This post carries a 36 kV drop-out fuse on a crossarm, leaning 20°. Both ends are live and the middle is earthed, so each half needs 720 mm of creepage. It must withstand 70 kV for a minute and a 170 kV impulse.

Three steel rods, 16.5 mm thick with 55 mm roots, are cemented in. From the post's middle, z runs along it and x toward the fuse tube:
- The mounting rod lies on the x axis, its root from x = -41 to +14.
- The end rods' roots start at x = 32, z = ±250. They run backward and 25° toward the middle.

The falling fuse holder jolts the lower rod with about 145 N m. Conductor clamps limit the post to z = ±285; the fuse tube's near side is at x = 167. Expect rain, ice and sun. We need 20,000 a year, and price matters more than mass.

Creepage sets the shape: 720 mm from each end to the middle, on a post that may be only 570 mm long. Porcelain is cheap, stands the weather and can be turned with deep sheds before firing.

Each half has eight sheds of 133 mm with about 78 mm of surface each, an end shed of 115 mm with 51, and some 60 mm of core and bosses: 735 mm. Grooves of 3 mm radius under the sheds supply 58 mm of that; without them it would fall short.

Between the sockets the core is 70 mm thick, so the jolt gives 145,000 / 33,700 = 4.3 MPa. Ends and waist swell to 88 mm round the sockets. Over the end roots the porcelain grows from 11 mm at the cement's surface to about 35.

The sockets are ovals of 21 × 26 mm, 58 deep, routed before firing and left unglazed. The oval keys the cement against twist, and two grooves key it against pull. Shed roots are rounded to 3 mm.

The model, in FreeCAD:

```python
"""Insulator."""

import FreeCAD as App
import Part
from FreeCAD import Vector
from math import cos, radians, sin, tan

HALF_LENGTH, BOSS_R, BOSS_Z, WAIST_Z, CORE_R = 271, 44, 229, 30.5, 35
SHEDS, SHED_Z, SHED_PITCH, SHED_R, END_SHED_R = 9, 46, 21, 66.5, 57.5
SHED_TIP, SHED_TIP_R, SHED_ROOT_R, SHED_TOP, SHED_UNDER = 4.6, 2.6, 3, 16, 4
DRIP_R, DRIP_AT = 3, (44, 53)  # creepage grooves under the sheds
FACET_Z, FACET_SLOPE = 236, 13
SOCKET_H = 21
SOCKET_W = 26
SOCKET_DEPTH = 58
CENTRE_MOUTH = 41
KEY_DEPTH, KEY_W, KEY_AT = 1.5, 6, (23, 35)  # grooves round the sockets
END_KNEE_X, END_KNEE, END_SLANT = 45, 14, 25  # the end roots bend toward the core, under 11 to 35 of porcelain
INSERT_Z = 256

X, Y, Z = Vector(1, 0, 0), Vector(0, 1, 0), Vector(0, 0, 1)


def polar(start, length, angle):
    return start[0] + length * cos(radians(angle)), start[1] + length * sin(radians(angle))


def outline(*corners):
    """A face through corners (x, y), or (x, y, radius) where they are rounded."""
    points = [Vector(c[0], c[1], 0) for c in corners]
    edges, ends = [], []
    for i, corner in enumerate(corners):
        point = start = end = points[i]
        arc = []
        if len(corner) == 3:
            radius = corner[2]
            back = (points[i - 1] - point).normalize()
            ahead = (points[(i + 1) % len(points)] - point).normalize()
            half = back.getAngle(ahead) / 2
            inward = (back + ahead).normalize()
            start = point + back * (radius / tan(half))
            middle = point + inward * (radius / sin(half) - radius)
            end = point + ahead * (radius / tan(half))
            arc = [Part.Arc(start, middle, end).toShape()]
        if ends:
            edges.append(Part.makeLine(ends[-1], start))
        edges += arc
        ends += [start, end]
    edges.append(Part.makeLine(ends[-1], ends[0]))
    return Part.Face(Part.Wire(edges))


UPPER_KNEE = App.Placement(Vector(END_KNEE_X, 0, INSERT_Z), App.Rotation())
LOWER_KNEE = App.Placement(Vector(END_KNEE_X, 0, -INSERT_Z), App.Rotation(X, 180))
END_ROOT = App.Placement(Vector(), App.Rotation(Y, -END_SLANT)) * App.Placement(Vector(-END_KNEE, 0, 0), App.Rotation())
SOCKETS = [knee * END_ROOT * App.Placement(Vector(), App.Rotation(Y, 90)) for knee in (UPPER_KNEE, LOWER_KNEE)]
SOCKETS.append(App.Placement(Vector(-CENTRE_MOUTH, 0, 0), App.Rotation(Y, -90)))


def slot(width, height, z, length):
    """An oval bar, long along y, from z up."""
    r, y = height / 2, (width - height) / 2
    wire = Part.Wire([
        Part.makeLine(Vector(r, -y, z), Vector(r, y, z)),
        Part.Arc(Vector(r, y, z), Vector(0, y + r, z), Vector(-r, y, z)).toShape(),
        Part.makeLine(Vector(-r, y, z), Vector(-r, -y, z)),
        Part.Arc(Vector(-r, -y, z), Vector(0, -y - r, z), Vector(r, -y, z)).toShape(),
    ])
    return Part.Face(wire).extrude(Vector(0, 0, length))


def socket(length):
    """From its floor up; the cement stands to z = 0. The oval keys the cement against twist, the grooves against pull."""
    keys = []
    for depth in KEY_AT:
        key = slot(SOCKET_W + 2 * KEY_DEPTH, SOCKET_H + 2 * KEY_DEPTH, -depth - KEY_W / 2, KEY_W)
        keys.append(key.makeFillet(2, [e for e in key.Edges if e.BoundBox.ZLength < 0.1]))
    room = slot(SOCKET_W, SOCKET_H, -SOCKET_DEPTH, length)
    room = room.makeFillet(4, [e for e in room.Edges if e.BoundBox.ZMax < -SOCKET_DEPTH + 0.1])
    return room.multiFuse(keys).removeSplitter()


sheds = [(side * (SHED_Z + n * SHED_PITCH), SHED_R if n < SHEDS - 1 else END_SHED_R) for side in (1, -1) for n in range(SHEDS)]
bosses = [(BOSS_R, WAIST_Z - 1, 5), (CORE_R, WAIST_Z - 1, 2.5), (CORE_R, BOSS_Z, 3), (BOSS_R, BOSS_Z, 4), (BOSS_R, HALF_LENGTH, 7)]
corners, drips = {1: [], -1: []}, []
for z, radius in sorted(sheds):
    under, top = z - SHED_TIP / 2, z + SHED_TIP / 2
    fall, rise = tan(radians(SHED_UNDER)), tan(radians(SHED_TOP))
    corners[1 if z > 0 else -1] += [(CORE_R, under - (radius - CORE_R) * fall, SHED_ROOT_R), (radius, under, SHED_TIP_R),
                                    (radius, top, SHED_TIP_R), (CORE_R, top + (radius - CORE_R) * rise, SHED_ROOT_R)]
    drips += [(r, under - (radius - r) * fall) for r in DRIP_AT if r + 2 * DRIP_R < radius]
lower = [(r, -z, edge) for r, z, edge in reversed(bosses)]

profile = outline((0, -HALF_LENGTH), *lower[:3], *corners[-1], *lower[3:], *bosses[:2], *corners[1], *bosses[2:], (0, HALF_LENGTH))
profile = profile.cut([Part.Face(Part.Wire(Part.makeCircle(DRIP_R, Vector(r, z, 0)))) for r, z in drips]).Faces[0]
insulator = profile.rotated(Vector(), X, 90).revolve(Vector(), Z, 360)

# facets round the end sockets
x, z = polar((BOSS_R, FACET_Z), 40, 90 + FACET_SLOPE)
foot = BOSS_R + (FACET_Z - BOSS_Z) * tan(radians(FACET_SLOPE))
facets = []
for side in (1, -1):
    facet = outline((foot, side * BOSS_Z), (2 * BOSS_R - x, side * BOSS_Z), (2 * BOSS_R - x, side * z), (x, side * z))
    facet = facet.rotated(Vector(), X, 90).translated(Vector(0, -BOSS_R, 0))
    facets.append(facet.extrude(Vector(0, 2 * BOSS_R, 0)))
insulator = insulator.cut(facets)

room = socket(2 * SOCKET_DEPTH)
insulator = insulator.cut([room.transformed(place.toMatrix()) for place in SOCKETS])

result = insulator.removeSplitter()
Part.show(result)
```
